A castor's steel yoke measures 76 mm over its sides, but the bicycle hub it carries needs the fork legs' inner faces 100 mm apart. This piece fills the gap between yoke and leg, one on each side.

Datum: midway between the two M8 bolts that hold the leg, which are 88 mm apart along it. Round each bolt stands a metal bush, 16 mm outside and 12 mm long, and the bolt's grip goes through that. The leg is 25.4 mm wide; the yoke's side ends in a 20 mm radius round the lower bolt. A stone puts 290 N on each leg, 241 mm below the lower bolt, and the bolts carry it. Wet soil is thrown at it. Four a year.

Half the difference between 100 and 76 mm is 12 mm, a stock thickness of plywood. The bushes are there to take the bolts' grip, so that the wood can dry and shrink without loosening the leg. The sheet's full 12 mm would equal the bushes' length and leave nothing for varnish or for a sheet that runs a few tenths over, and the bolts would then grip the wood. So it is sanded to 11.7 mm before it is varnished: that leaves 0.3 mm for the varnish on both faces, and the wood stays below the bushes' ends. It only fills the gap and steadies the joint, which does not justify machined metal.

The outline is 128 x 50 mm with 4 mm corners. Holes of 16.4 mm at 88 mm pitch slip over the bushes and leave 11.8 mm of wood beyond them at the ends and 16.8 mm at the sides. At 50 mm wide it also backs the yoke's full 40 mm tip, not just the narrower leg.

It is laser-cut in one pass, sanded to 11.7 mm, then varnished against the wet. It is symmetrical, so it fits either way round.

The part in build123d (millimetres):

```python
"""Castor spacer."""

from build123d import *

THICK_PLY = 12
YOKE_BOLTS = (241, 329)
SPACER = (128, 50)
SPACER_T = 11.7  # sanded, so that it stays below the bushes' ends once varnished
SPACER_BUSH = (8.4, 16, THICK_PLY)  # keeps the spacer's wood out of the yoke bolts' grip
TAB_PLAY = 0.4
CUT = Mode.SUBTRACT

with BuildPart() as spacer:
    with BuildSketch():
        RectangleRounded(*SPACER, 4)
        with GridLocations(YOKE_BOLTS[1] - YOKE_BOLTS[0], 0, 2, 1):
            Circle((SPACER_BUSH[1] + TAB_PLAY) / 2, mode=CUT)
    extrude(amount=SPACER_T / 2, both=True)

result = spacer.part
```
